Two toothed belts drive a sliding arc. At one end each belt is held in a plate with an M6 thread, and is drawn tight against a fixed abutment: the part wanted here.

- It stands on the arc's back, a cylinder of radius 925, centred 42 mm from the arc's end.
- Metal for threads lies under the back from 26 to 57 mm to either side of the mid-plane, 35 deep.
- The belts pull at 12.75 mm to either side of the mid-plane. Their line of pull passes 13 mm above the back at the part's centre, and the back falls away from that line by 6.7° toward the arc's end.
- Each belt must be tensioned on its own, to 450 N.
- If one belt fails, the other pulls with up to 2,000 N.
- Height available above the back: 40 mm.
- One per system, 150 a year.

The abutment needs a foot that lies on the arc and draw screws that follow the belts, and the two differ by 6.7°. I put that angle into a saw cut. Slices of 88.9 × 31.75 flat bar are cut square on top and slanted below, which leaves a block about 20 mm high with its screw holes in line with the belts. No milling is needed.

Two plain 6.6 mm holes, 12.75 off the middle, take one M6 draw screw per belt. At 2,000 N an M6 sees 2,000 / 20 = 100 MPa.

Two M8 at ±37 hold the block down, outside the belts and over the solid metal. They stand square to the block's top, so their threads in the arc must be tapped 6.7° off square to the back, running toward the arc's end as they go down. Clamped to 15 kN each, at a friction of 0.15, they give 4.5 kN of grip. Their lean also pushes the block toward the arc's end with 30 × sin 6.7° = 3.5 kN: against the belts it holds 8 kN, and with the belts slack 1 kN of grip is left. The foot is flat; over its 32 mm the round back falls away by only 0.14 at the edges. S235, zinc plated, is ample.

The part in FreeCAD (millimetres):

```python
"""Frontal belt anchor. Its foot is sawn on the slant, so that the draw screws lie in line with the belts.

Y runs along the belts, away from the arc's end, and Z up from the arc. The origin is on the mid-plane, 107.9 from the block's middle toward the belts and 6.4 below their line of pull.
"""

import math
import FreeCAD as App
import Part
from FreeCAD import Vector

ARC_DEEP = 110
ARC_PORT = (31, 37)
C_RADIUS = 870
BELTS_AT = (-12.75, 12.75)
BELT_CORDS = 3.4
COMB = (90, 80)
COMB_BASE = 3
COMB_VEE = 1.4
DRAW_PLATE = (115, 11)
DRAW_GAP = 17
ANCHOR = (88.9, 31.75, 13)

CLEAR = {6: 6.6, 8: 9}  # screw: clearance hole

C_BACK = C_RADIUS + ARC_DEEP / 2
ANCHOR_FROM = COMB[1] / 2 - DRAW_PLATE[0] - DRAW_GAP
ANCHOR_MIDDLE = ANCHOR_FROM - ANCHOR[1] / 2


def anchor_foot(back):
    """Where the arc's back lies under the anchor."""
    level = math.sqrt(back**2 - ANCHOR_MIDDLE**2) - back / math.cos(math.radians(COMB_VEE))
    return level, math.asin(-ANCHOR_MIDDLE / back)


level, slant = anchor_foot(C_BACK)
rise = ANCHOR[1] / 2 * math.tan(slant)

x0 = -ANCHOR[0] / 2
y0, y1 = ANCHOR_FROM - ANCHOR[1], ANCHOR_FROM
side = Part.makePolygon([
    Vector(x0, y0, level - rise),
    Vector(x0, y1, level + rise),
    Vector(x0, y1, ANCHOR[2]),
    Vector(x0, y0, ANCHOR[2]),
    Vector(x0, y0, level - rise),
])
anchor = Part.Face(side).extrude(Vector(ANCHOR[0], 0, 0))

anchor_screws = [
    Part.makeCylinder(CLEAR[8] / 2, 3 * ANCHOR[2], Vector(s * ARC_PORT[1], ANCHOR_MIDDLE, -1.5 * ANCHOR[2]))
    for s in (-1, 1)
]
draw_screws = [
    Part.makeCylinder(CLEAR[6] / 2, ANCHOR[1] + 2, Vector(x, ANCHOR_FROM + 1, COMB_BASE + BELT_CORDS), Vector(0, -1, 0))
    for x in BELTS_AT
]
for hole in anchor_screws + draw_screws:
    anchor = anchor.cut(hole)

result = anchor
Part.show(result)
```
